Sheet for the stator stack of an eight-pole servo motor; 1,344,000 a year.

**Rotor:** 51 mm across, running inside. Its field in the gap is about 0.76 T over 36° of each 45° pole, alternating at 267 Hz.

**Winding:** twelve coils, wound in place from wire 0.85 mm thick. Each coil spans 45°, and coil sides lie every 15°. A side has 38 wires, with a 0.35 mm insulating lining round it.

**Frame:** an aluminium tube bored 90 JS7 is shrunk over the finished 168 mm stack. This fit alone must hold 30 Nm, also at 140 °C; the tube outgrows steel by 0.001 mm/K from 20 °C.

**Handling:** the stacking jig and the assembly press must both be able to set the stack's angle from outside.

At over a million sheets a year a progressive die is the natural tool. M400-50A, 0.5 mm thick, punches cleanly; its iron loss at 267 Hz is the trade-off against thinner sheet.

The outside is 90.18 ± 0.02 mm. Of the 0.18 mm interference, 0.12 mm goes between 20 and 140 °C, and at mean sizes 0.06 mm still grips. The loosest pair sets the tolerance: with the outside at only ±0.05 mm and the bore at ±0.0175 mm it starts with 0.18 − 0.05 − 0.0175 = 0.11 mm, so at 140 °C the stack is loose and nothing holds the 30 Nm. The die therefore holds the outside to ±0.02 mm. The loosest pair then keeps 0.18 − 0.02 − 0.0175 − 0.12 = 0.02 mm, which in the tube's 4.6 mm wall gives over 1 MPa; at a friction of 0.1, 30 Nm needs 0.14 MPa. That pair still needs testing. The 52 mm bore leaves 0.5 mm of air to the rotor.

There are 24 slots, one for each coil side, with round bottoms and parallel teeth 3.4 mm wide. A slot pitch at the bore is 6.8 mm, so the teeth run at 0.76 × 6.8/3.4 = 1.5 T. The yoke is 6.1 mm deep and runs near 1.0 T. The slot mouth is 2 mm wide.

Four notches 4.2 mm wide and 1.6 mm deep take the keys of jig and press. They lie over slot bottoms, where the yoke narrows to 4.5 mm and about 1.4 T.

CAD program (FreeCAD, mm):

```python
"""Stator lamination."""

import math
import FreeCAD as App
import Part
from FreeCAD import Vector

STATOR_D = 90
STATOR_BORE = 52
SHEET_T = 0.5
SHRINK = 0.18  # the housing outgrows the stack by 0.001 a kelvin: at 140 C, 0.06 of grip is left, and 0.02 in the loosest pair; tolerance of the outside: 0.02 either way
SLOTS, SLOT_AT, SLOT_R, SLOT_FROM, SLOT_MOUTH = 24, 36, 3, 27, 2
SLOT_TURN = 360 / SLOTS
NOTCHES, NOTCH_W, NOTCH_DEEP = 4, 4.2, 1.5


def tan(degrees):
    return math.tan(math.radians(degrees))


def polar(radius, degrees):
    return radius * math.cos(math.radians(degrees)), radius * math.sin(math.radians(degrees))


def polar_copies(shape, count):
    return [shape.rotated(Vector(0, 0, 0), Vector(0, 0, 1), i * 360 / count) for i in range(count)]


def stator_slot():
    """A slot along x between parallel teeth, with a round bottom.

    The slot with its mouth, which opens into the bore.
    """
    half = SLOT_TURN / 2
    x, y = polar(SLOT_R, 90 + half)
    neck = y - (SLOT_AT + x - SLOT_FROM) * tan(half)
    chamfer = 0.2
    dx, dy = polar(chamfer, half)
    side = [
        (SLOT_AT + x, y),
        (SLOT_FROM + dx, neck + dy),
        (SLOT_FROM, neck - chamfer),
        (SLOT_FROM, SLOT_MOUTH / 2),
        (SLOT_FROM - 2, SLOT_MOUTH / 2),
    ]
    points = [Vector(px, py, 0) for px, py in side]
    points += [Vector(px, -py, 0) for px, py in reversed(side)]
    bottom = Part.Arc(points[-1], Vector(SLOT_AT + SLOT_R, 0, 0), points[0]).toShape()
    profile = Part.Wire(Part.makePolygon(points).Edges + [bottom])
    return Part.Face(profile).extrude(Vector(0, 0, SHEET_T))


def stator_notch():
    """For the keys of the stacking jig, and of the press that clocks the stator in the housing."""
    notch = Part.makeBox(2 * NOTCH_DEEP, NOTCH_W, SHEET_T,
                         Vector(STATOR_D / 2 - NOTCH_DEEP, -NOTCH_W / 2, 0))
    upright = [e for e in notch.Edges if e.BoundBox.XLength < 0.01 and e.BoundBox.YLength < 0.01]
    return notch.makeFillet(0.3, upright)


lamination = Part.makeCylinder((STATOR_D + SHRINK) / 2, SHEET_T)
lamination = lamination.cut(Part.makeCylinder(STATOR_BORE / 2, SHEET_T))
lamination = lamination.cut(polar_copies(stator_slot(), SLOTS))
lamination = lamination.cut(polar_copies(stator_notch(), NOTCHES))

result = lamination
Part.show(result)
```
